Two hands turn the screw of a honey press with this part, which sits across the screw's top end.

The screw ends in a plain spigot, 15 mm in diameter and 6 mm long, above an 18 mm thread, and the two are welded together. The hands push with 100 N each and should reach 15 N m. Much more than that isn't wanted, because it would overload the press. Two rod loops rise from the press 116 mm either side of the screw, and knuckles shouldn't meet them.

Each end is covered by a soft cap with a 24.6 mm bore. It adds 3 mm to the length and has an inner bead, 24 mm across inside, that sits 19 mm from the handle's end. Sticky hands, warm water, no coating. 3,000 a year.

For 15 N m from 100 N a hand, the hands push 75 mm from the screw. A length of 180 mm puts that point near the ends, and with the caps on it still passes the loops by 23 mm. A longer handle would mainly invite overload.

Tube of 25 x 2 mm in 304 fills the hand and stretches the caps' bore by 0.4 mm. Bending is slight: 7.5 N m on 770 mm³ is 10 MPa.

The screw enters a 15.25 mm hole drilled through the lower wall only. The spigot centres it while it is welded from below, and the upper side stays whole and smooth under the palm.

The ends are chamfered by 0.5 mm so the caps slide on. Nineteen millimetres in, a groove 3 mm wide and 24 mm across takes each cap's bead, so a twisting hand doesn't work the cap off. The tube is sawn, turned at its ends, drilled and polished.

The model, in CadQuery:

```python
"""Handle."""

import cadquery as cq

HANDLE_D = 25
HANDLE_L = 180
HANDLE_WALL, HANDLE_HOLE, HANDLE_CHAMFER = 2, 15.25, 0.5
GROOVE_D = 24
GROOVE_W = 3
GROOVE_AT = 19

handle = (
    cq.Workplane("YZ")
    .workplane(offset=-HANDLE_L / 2)
    .circle(HANDLE_D / 2)
    .circle(HANDLE_D / 2 - HANDLE_WALL)
    .extrude(HANDLE_L)
    .faces("<X or >X")
    .edges(cq.selectors.RadiusNthSelector(-1))
    .chamfer(HANDLE_CHAMFER)
)

grooves = (
    cq.Workplane("XY")
    .pushPoints([(side * (HANDLE_L / 2 - GROOVE_AT), HANDLE_D / 2) for side in (-1, 1)])
    .rect(GROOVE_W, HANDLE_D - GROOVE_D)
    .revolve(360, (0, 0, 0), (1, 0, 0))
)

# The screw enters through the underside, up to its thread
screw_hole = cq.Workplane("XY").circle(HANDLE_HOLE / 2).extrude(-HANDLE_D)

result = handle.cut(grooves).cut(screw_hole)
```
